A thin steel gear cup is bolted to the tail of a spindle in a small rotary axis. This part lies inside the cup, between its floor and the screw heads. Heights are from the cup's floor.

- Six M4 x 12 screws on a 17 mm circle, heads 7 mm across and 4 mm high, each tightened to 5.6 kN. The floor is 2.5 mm thick and the spindle's threads are 9 mm deep.
- The floor is solid only to 23 mm diameter. Beyond that it is a 0.2 mm diaphragm, which flexes and must stay free.
- The spindle's pilot, 9.99 mm, stands 1.5 mm above the floor.
- Two 3 mm spring pins end flush with the floor on an 18 mm circle, midway between screws. They must not work out.
- A hub turns 11.5 mm above the floor.
- The joint carries 35 N m in a jam, by friction on degreased faces.
- Runs in grease. 1,000 a year.

The screw heads reach 8.5 + 3.5 = 12 mm from the axis, but the cup's solid floor ends at 11.5 mm. Bearing directly on the floor, they would press on the diaphragm. A flat ring 23 mm across lifts them clear and loads only the solid part.

It is turned from C45 bar and drilled. Each head presses with about 5,600 / 19 = 295 MPa, which this steel bears.

At 2 mm thick it leaves 12 - 2 - 2.5 = 7.5 mm of screw in the spindle, short of the thread's 9 mm, so no screw bottoms. The heads end 6 mm above the floor, 5.5 mm below the turning hub.

The 10.2 mm bore passes freely over the pilot, and six 4.5 mm holes clear the screws. There are no holes at the spring pins: the ring covers them and keeps them in. Friction holds 6 x 5.6 kN x 0.15 x 8.5 mm = 43 N m, above the 35 N m jam. Edges are chamfered 0.3 mm.

The part in OpenSCAD (millimetres):

```openscad
// Clamp washer.

$fn = 96;

CLEAR_M4 = 4.5;
BOSS_D = 23;
BOSS_BORE = 10;
BOSS_CIRCLE = 17;
BOSS_SCREWS = 6;
WASHER_T = 2;

eps = 0.01;


// A ring about Z, with all four edges chamfered.
module ring(outside, bore, height, edge = 0.3) {
    ro = outside / 2;
    ri = bore / 2;
    rotate_extrude()
        polygon([
            [ri + edge, 0], [ro - edge, 0],
            [ro, edge], [ro, height - edge],
            [ro - edge, height], [ri + edge, height],
            [ri, height - edge], [ri, edge]
        ]);
}


module clamp_washer() {
    difference() {
        ring(BOSS_D, BOSS_BORE + 0.2, WASHER_T);
        for (i = [0 : BOSS_SCREWS - 1])
            rotate([0, 0, i * 360 / BOSS_SCREWS])
                translate([BOSS_CIRCLE / 2, 0, -eps])
                    cylinder(d = CLEAR_M4, h = WASHER_T + 2 * eps);
    }
}

clamp_washer();
```
